- Stiffens a fold-down instrument door and carries its hinges. Bonded behind a clear plastic pane, 364 x 212 x 2.
- Datum: middle of the door's lower edge.
- Doorway: 366 wide, from 2.5 below the datum to 213 above it, with lower corners of 10 radius.
- Hinge leaves lie on the inner face, with M3 screws at x = ±164 and ±175, height 27.
- Magnets behind the closed door need steel to pull at x = ±125, height 207. A proximity sensor needs a steel target at x = -176, same height.
- When the door is open and level, someone may lean on the middle of its far edge with 100 N.
- Users watch the plates through it.
- Ethanol wipes; 300 a year.

The lean on the open door sets the section. At the hinge screws the lever is 212 - 27 = 185, so the moment is 18.5 N m, shared by two side bars. Each bar is 25 x 5 and loses two 3 mm holes there: 18,500 / (2 x 19 x 5² / 6) = 117 MPa. Aluminium 6061-T6 yields at about 240, so it holds with a factor of two.

The frame is laser cut from 5 mm sheet, flat, with its threaded holes drilled, and powder coated. Its outline is 364 x 212, with lower corners of 9 radius to suit the doorway. The window is 314 x 166, which leaves the side bars at 25 and the top and bottom bars at 23.

Aluminium gives a magnet nothing to pull, so three M5 threads near the top take steel set screws. At 5 long they fill the sheet's thickness.

The model, in build123d:

```python
"""Door frame. The brief's datum, the middle of the lower edge, is at y = 30 here; z = 0 is the face bonded to the pane."""

from build123d import *

SIDES = (-1, 1)
OPENING_R = 10
CATCHES = [(s * 125, 237) for s in SIDES]
DOOR_SENSOR = (-176, 237)
KEEPERS = [*CATCHES, DOOR_SENSOR]  # steel set screws in the door, for the magnets and the sensor
DOOR_W = 364
DOOR_LOW = 30
DOOR_TOP = 242
DOOR_FRAME_T = 5
WINDOW_W, WINDOW_LOW, WINDOW_TOP = 314, 53, 219
PIVOT_V = 48
LEAF_HOLES = [(-18, 9), (-7, 9)]


def at(points, z=0, on=Location()):
    return [on * Pos(x, y, z) for x, y in points]


LEAF_SCREWS = [(s * (DOOR_W / 2 + u), PIVOT_V + v) for s in SIDES for u, v in LEAF_HOLES]
HIGH = (Align.CENTER, Align.CENTER, Align.MAX)
CUT = Mode.SUBTRACT


def block(x, y, z, mode=Mode.ADD):
    """A box; each size is a pair of limits, or a width about the middle."""
    spans = [s if isinstance(s, tuple) else (-s / 2, s / 2) for s in (x, y, z)]
    with Locations(tuple(sum(s) / 2 for s in spans)):
        Box(*(abs(b - a) for a, b in spans), mode=mode)


def panel(width, low, top, radius, mode=Mode.ADD):
    with Locations((0, (low + top) / 2)):
        RectangleRounded(width, top - low, radius, mode=mode)


def bore(places, d, depth, mode=CUT):
    with Locations(*places):
        Cylinder(d / 2, depth, align=HIGH, mode=mode)


def door_leaf(thick):
    with BuildPart() as leaf:
        block(DOOR_W, (DOOR_LOW, DOOR_TOP), (0, -thick))
        fillet(leaf.edges().filter_by(Axis.Z).group_by(Axis.Y)[-1], 1)
        fillet(leaf.edges().filter_by(Axis.Z).group_by(Axis.Y)[0], OPENING_R - 1)
    return leaf.part


with BuildPart() as frame:
    add(door_leaf(DOOR_FRAME_T))
    with BuildSketch():
        panel(WINDOW_W, WINDOW_LOW, WINDOW_TOP, 2)
    extrude(amount=-DOOR_FRAME_T, mode=CUT)
    bore(at(LEAF_SCREWS), 3, DOOR_FRAME_T)
    bore(at(KEEPERS), 5, DOOR_FRAME_T)

result = frame.part
```
